We need 1,000 a year of the part that carries a worn arm support from over the right shoulder down to the back. Take as datum a point on its inner face at the top of the shoulder blade. The arm support's swivel block has a 25 mm spigot and two M4 threads at 18.5 mm radius, 45 degrees to either side of straight back. It rests on the part's outer face, which rises 3 degrees toward the front; its centre there lies 111 mm ahead of the datum, 95 mm above it and 51 mm outboard, with up taken along the back just below the datum. Below the datum the wearer's back runs straight for 130 mm, then turns 10 degrees forward; the part may reach 390 mm down, inside a cloth pocket. A strap guide sits on the outer face with two M3 screws, 41 mm apart and 43 mm below the datum, and its 25 mm strap and a 26 mm wide lip pass through the part between 20 and 41 mm below. The worst load is 100 N up or down, 200 mm ahead of the swivel's axis. Sweat and rain reach it.

The load bends the part most where it climbs over the shoulder, about 300 mm behind the push: 30 N m. A 6 mm plate gives a flat, thin section that lies close to the body, and a laser cuts its outline and openings.

A window in the slope saves mass and leaves two rails, each 12 mm wide straight across the part. They see 30 N m / 144 mm³ = 208 MPa of bending. They slant by 26 and 31 degrees, so square to their run they are only 10.8 and 10.2 mm wide, and the load twists them too: with half the moment each, by up to 15 N m x sin 31° = 7.8 N m, or 89 MPa of shear. Together that is about 260 MPa, and more at the corners, which are therefore R5 with rounded, polished edges. 7075-T6, yielding at about 470 MPa, leaves room for that.

Bends of 10, 31 and 56 degrees follow the body. At 36 mm radius they strain the surface by 6/78 = 7.7%, too near the limit of the hard temper. The blank is solution-treated, bent soft and aged, and the round holes are drilled afterwards, so that they stay true.

The back takes up the moment on the way down. The stay can thus narrow from 54 to 26 mm and carry a long tapering slot. Paint keeps sweat off.

CAD program (CadQuery, mm):

```python
"""Right frame.

The origin lies in the plane of the inner face, level with the end of the stay's foot: 375 mm down the back from the brief's datum.
x runs up the stay, y toward the spine and z away from the back.
"""

import math
import cadquery as cq

SCREW_HEAD = {3: 6.72, 4: 8.96, 5: 11.2}
CLEARANCE = {3: 3.4, 4: 4.5, 5: 5.5}
SUNK = 0.1  # a head's depth under its face
MOUTH = 0.3
FRAME_T = 6
FRAME_BEND_R = 6 * FRAME_T
METAL_K = 0.5  # where the neutral fibre lies
STAY_UPPER, STAY_LOWER, STAY_BEND = 130, 245, 10
WINDOW_RUN, WINDOW_BEND, TOP_BEND = 100, 31, 56
FRAME_W, STAY_W, FOOT_W, STAY_SKEW = 54, 44, 26, 5
STAY_SLOT = [(84, 26), (155, 24), (358, 12)]  # lightens the stay inside its sleeve, as (down, width)
NECK_W, NECK_OUT, WINDOW_RAIL, WINDOW_ENDS = 44, 45, 12, (18, 74)
SWIVEL_AHEAD, SWIVEL_OUT, SWIVEL_R = 60, 51, 23
FRAME_CORNER, FRAME_EDGE = 5, 0.6  # corners and edges of window and strap slot; the worst load puts about 260 MPa in the rails beside the window, so all cut edges of the frame are ground back and polished
GUIDE_DOWN = 43
GUIDE_ENDS = (-26, 32)
GUIDE_SCREWS = 41
GUIDE_SLOT_W = 28
FRAME_SLOT = (2, 23)
SPIGOT_D = 25
BLOCK_SCREW_R = 18.5
BLOCK_SCREW_ANGLE = 45


def polar(radius, degrees, centre=(0, 0)):
    return centre[0] + radius * math.cos(math.radians(degrees)), centre[1] + radius * math.sin(math.radians(degrees))


def corners(points):
    """For each (x, y) or (x, y, radius) of a closed outline: where its rounding starts, its middle and where it ends."""
    flat, out = [cq.Vector(p[0], p[1], 0) for p in points], []
    for k, point in enumerate(points):
        here, back, on = flat[k], (flat[k - 1] - flat[k]).normalized(), (flat[(k + 1) % len(flat)] - flat[k]).normalized()
        radius, half = point[2] if len(point) > 2 else 0, back.getAngle(on) / 2
        if radius and half < 1.56:
            reach = radius / math.tan(half)
            out.append((here + back * reach, here + (back + on).normalized() * (radius * (1 / math.sin(half) - 1)), here + on * reach))
        else:
            out.append((here, None, here))
    return out


def outline(points):
    """A closed polygon with rounded corners, ready to extrude."""
    turns = corners(points)
    last = turns[-1][2]
    path = cq.Workplane("XY").moveTo(last.x, last.y)
    for start, middle, end in turns:
        if (start - last).Length > 1e-6:
            path = path.lineTo(start.x, start.y)
        if middle is not None:
            path = path.threePointArc((middle.x, middle.y), (end.x, end.y))
        last = end
    return path.close()


# The way that the sheet runs: flats joined by bends, all square to the run and away from the outer face
RUNS = (STAY_LOWER, STAY_UPPER, WINDOW_RUN, SWIVEL_AHEAD + SWIVEL_R)
BENDS = (STAY_BEND, WINDOW_BEND, TOP_BEND)


def turn(roll, x):
    """Carries what lies at x of the flat pattern, within a bend, to its bent place."""
    begin, width, angle = roll
    return cq.Location(cq.Vector(begin, 0, -FRAME_BEND_R), cq.Vector(0, 1, 0), angle * (x - begin) / width) * cq.Location(cq.Vector(-x, 0, FRAME_BEND_R))


FIRST = [0]  # where each flat's first corner lies in the flat pattern
FLATS = [cq.Location()]  # carries each flat from the pattern to its place
ROLLS = []  # the bends in the flat pattern, as (begin, width, angle)
for length, bend in zip(RUNS, BENDS):
    setback = FRAME_BEND_R * math.tan(math.radians(bend) / 2)
    roll = (FIRST[-1] + length - setback, math.radians(bend) * (FRAME_BEND_R + METAL_K * FRAME_T), bend)
    ROLLS.append(roll)
    FIRST.append(roll[0] + roll[1] - setback)
    FLATS.append(FLATS[-1] * turn(roll, roll[0] + roll[1]))


def spot(i, along=0, right=0, radius=0):
    """A corner of an outline on flat i, measured from its first corner, or back from its last if along is negative."""
    return FIRST[i] + along + RUNS[i] * (along < 0), -right, radius


def seat(i, along=0, right=0, height=0):
    """The same as a place on the bent sheet."""
    x, y, _ = spot(i, along, right)
    return FLATS[i] * cq.Location(cq.Vector(x, y, height))


def stay_spot(down, out, radius=0):
    """A corner of a pattern that lies on the stay: so far down from the brief's datum, and out from the stay's middle line."""
    right = out - (down - GUIDE_DOWN) * math.tan(math.radians(STAY_SKEW))
    return spot(0 if down > STAY_UPPER else 1, STAY_UPPER - down, right, radius)


def frame_pattern():
    """The flat plate with its openings."""
    clear = 9
    flank = lambda side: [stay_spot(STAY_UPPER + STAY_LOWER, side * FOOT_W / 2, 12), stay_spot(STAY_UPPER - 3 * clear, side * STAY_W / 2, 60), spot(1, GUIDE_ENDS[0] - GUIDE_DOWN, side * FRAME_W / 2, 60),
                          spot(2, clear, side * FRAME_W / 2, 12), spot(2, -clear, NECK_OUT + side * NECK_W / 2, 12), spot(3, clear, NECK_OUT + side * NECK_W / 2), spot(3, SWIVEL_AHEAD - SWIVEL_R - 4, SWIVEL_OUT + side * SWIVEL_R),
                          spot(3, SWIVEL_AHEAD + SWIVEL_R, SWIVEL_OUT + side * SWIVEL_R, SWIVEL_R)]

    def rail(along, side):
        share = (along - clear) / (WINDOW_RUN - 2 * clear)
        return spot(2, along, share * NECK_OUT + side * ((FRAME_W + share * (NECK_W - FRAME_W)) / 2 - WINDOW_RAIL), FRAME_CORNER)

    window = [rail(along, side) for along, side in zip((*WINDOW_ENDS, *WINDOW_ENDS[::-1]), (1, 1, -1, -1))]
    slot = [spot(1, along - GUIDE_DOWN, side * GUIDE_SLOT_W / 2, FRAME_CORNER) for along, side in zip((*FRAME_SLOT, *FRAME_SLOT[::-1]), (1, 1, -1, -1))]
    lightening = [stay_spot(down, side * width / 2, width / 2 - 1) for side in (1, -1) for down, width in STAY_SLOT[::side]]
    plate = outline(flank(1) + flank(-1)[::-1]).extrude(FRAME_T)
    for hole in (window, slot, lightening):
        plate = plate.cut(outline(hole).extrude(FRAME_T))
    return plate


def bent_skin(piece, flat, roll):
    """The faces of that part of a sheet which lies in one bend, without its ends."""
    _, width, angle = roll
    face, skin = cq.Workplane(obj=piece).faces("<Z").val(), []
    chords = [(e.positionAt(k / n), e.positionAt((k + 1) / n)) for e in face.Edges() for n in [1 if e.geomType() == "LINE" else 24] for k in range(n)]
    stops = sorted(v.X for v in face.Vertices())
    stops = [stops[0], *(b for a, b in zip(stops, stops[1:]) if b - a > 0.2 and stops[-1] - b > 0.2), stops[-1]]
    for x0, x1 in zip(stops, stops[1:]):
        count, sections = 4 + int(angle * (x1 - x0) / width / 15), []
        for x in (x0 + (x1 - x0) * k / count for k in range(count + 1)):
            ys = [a.y + (b.y - a.y) * (x - a.x) / (b.x - a.x) for a, b in chords if abs(b.x - a.x) > 1e-6 and min(a.x, b.x) - 1e-6 <= x <= max(a.x, b.x) + 1e-6]
            place = flat * turn(roll, x)
            sections.append([cq.Vector(*(place * cq.Location(cq.Vector(x, y, z))).toTuple()[0])
                             for y, z in ((min(ys), 0), (max(ys), 0), (max(ys), FRAME_T), (min(ys), FRAME_T))])
        rails = [cq.Edge.makeSpline(list(rail), parameters=[float(k) for k in range(count + 1)]) for rail in zip(*sections)]
        skin += [cq.Face.makeRuledSurface(a, b) for a, b in zip(rails, rails[1:] + rails[:1])]
    return skin


def draped(plate):
    """The flat plate, bent along its course."""
    cuts = [x for begin, width, _ in ROLLS for x in (begin, begin + width)]
    planes = [cq.Face.makePlane(400, 400, cq.Vector(x, 0, 0), cq.Vector(1, 0, 0)) for x in cuts]
    skin = []
    for piece in plate.val().split(*planes).Solids():
        passed = sum(piece.Center().x > x for x in cuts)
        i = passed // 2
        if passed % 2:
            skin += bent_skin(piece, FLATS[i], ROLLS[i])
        else:
            skin += [f.moved(FLATS[i]) for f in piece.Faces() if min(abs(f.Center().x - x) for x in cuts) > 1e-4]
    return cq.Workplane(obj=cq.Solid.makeSolid(cq.Shell.makeShell(skin))).clean()


GUIDE = seat(1, -GUIDE_DOWN, 0, FRAME_T)
SWIVEL = seat(3, SWIVEL_AHEAD, SWIVEL_OUT, FRAME_T) * cq.Location(cq.Vector(0, 0, 0), cq.Vector(0, 0, 1), -90)
SWIVEL_INNER = SWIVEL * cq.Location(cq.Vector(0, 0, -FRAME_T), cq.Vector(0, 1, 0), 180)
BLOCK_SCREWS = [polar(BLOCK_SCREW_R, -90 + side * BLOCK_SCREW_ANGLE) for side in (-1, 1)]


def make_right_frame():
    piece = draped(frame_pattern())
    rims = [edge for face in piece.faces().vals() for opening in face.innerWires() for edge in opening.Edges()]
    piece = piece.newObject(rims).fillet(FRAME_EDGE)

    # spigot hole with a lead-in
    piece = (
        piece.copyWorkplane(cq.Workplane(cq.Plane(SWIVEL)))
        .pushPoints([(0, 0)])
        .cskHole(SPIGOT_D, SPIGOT_D + 2 * MOUTH, 90, FRAME_T + 1)
    )
    # guide screws
    piece = (
        piece.copyWorkplane(cq.Workplane(cq.Plane(GUIDE)))
        .pushPoints([(0, side * GUIDE_SCREWS / 2) for side in (-1, 1)])
        .hole(3, FRAME_T + 1)
    )
    # ISO 10642 screws of the block, sunk into the inner face
    return (
        piece.copyWorkplane(cq.Workplane(cq.Plane(SWIVEL_INNER)))
        .pushPoints(BLOCK_SCREWS)
        .cskHole(CLEARANCE[4], SCREW_HEAD[4] + 2 * SUNK, 90, FRAME_T + 1)
    )


result = make_right_frame()
```
